Between the ceiling ball and the motor of a ceiling fan, this part carries the weight and the supply wires. Heights are from the lower pin's centre. That 6 mm pin crosses a coupling socket of 21.4 mm bore, whose floor is 9.5 mm below it. A parallel 6 mm pin, 84.4 mm up, rests in a ball of 21.4 mm bore; ceiling wiring parts begin 30 mm above that pin. Three insulated wires, each 2.3 mm thick and bundling to 5 mm, run down inside past both pins. A plastic bush for an 18 mm bore, pressed 5 mm into the part's upper end, keeps them off the sawn edge. The part carries 175 N and 1.1 Nm of twist, and it is in plain view among aged-brass metalwork in a dry room. The yearly need is 50,000.

A stock tube does this job with a saw and a drill. I take S235, 21 mm outside with a 1.5 mm wall, which slides into both 21.4 mm bores, and brass plate it after tumbling.

The length is 104 mm. The pin holes are 6.2 mm, centred 9 mm from the lower end and 10.6 mm from the upper, so the lower end stays 0.5 mm off the socket's floor and the pin takes the load.

Through a hole the tube keeps 73 mm², so 175 N gives 2.4 MPa. The pin bears on the two walls with 175 / (2 x 6 x 1.5) = 9.7 MPa.

The bore is 18 mm, but a pin across it leaves only 6 mm on each side. The 5 mm bundle passes with little to spare, which I accept to keep plain through pins.

CAD program (OpenSCAD, mm):

```openscad
// Downrod, upright; its origin is the middle of its lower end, 9 mm below the lower pin's centre.

$fn = 96;

GLOBE_Z = 220;  // bottom of the lamp globe, above the fan's lowest point
CANOPY_Z = GLOBE_Z + 359.5;  // underside of the cover at the ceiling
MOTOR_Z = GLOBE_Z + 226.5;  // middle of the motor's rim
CANOPY_T = 1;
OPENING_R = 25.2;
CONE_ANGLE = 57;
BALL_R = 28;
BALL_Z = CANOPY_Z + (BALL_R + CANOPY_T - OPENING_R * sin(CONE_ANGLE)) / cos(CONE_ANGLE);
BALL_PIN_Z = -6;
PIN_HOLE = 6.2;
UPPER_SHOULDER = 32.5;
THREAD_L = 15;
COUPLING_Z = MOTOR_Z + UPPER_SHOULDER;
SOCKET_Z = THREAD_L;
CLEVIS_Z = 24.5;
ROD_D = 21;
ROD_WALL = 1.5;
ROD_L = 104;
ROD_Z = COUPLING_Z + SOCKET_Z + 0.5;

ROD_HOLES_Z = [COUPLING_Z + CLEVIS_Z - ROD_Z, BALL_Z + BALL_PIN_Z - ROD_Z];

module pin_holes() {
    for (z = ROD_HOLES_Z)
        translate([0, 0, z])
            rotate([90, 0, 0])
                cylinder(d = PIN_HOLE, h = 2 * ROD_D, center = true);
}

module rod() {
    difference() {
        linear_extrude(ROD_L)
            difference() {
                circle(d = ROD_D);
                circle(r = ROD_D / 2 - ROD_WALL);
            }
        pin_holes();
    }
}

rod();
```
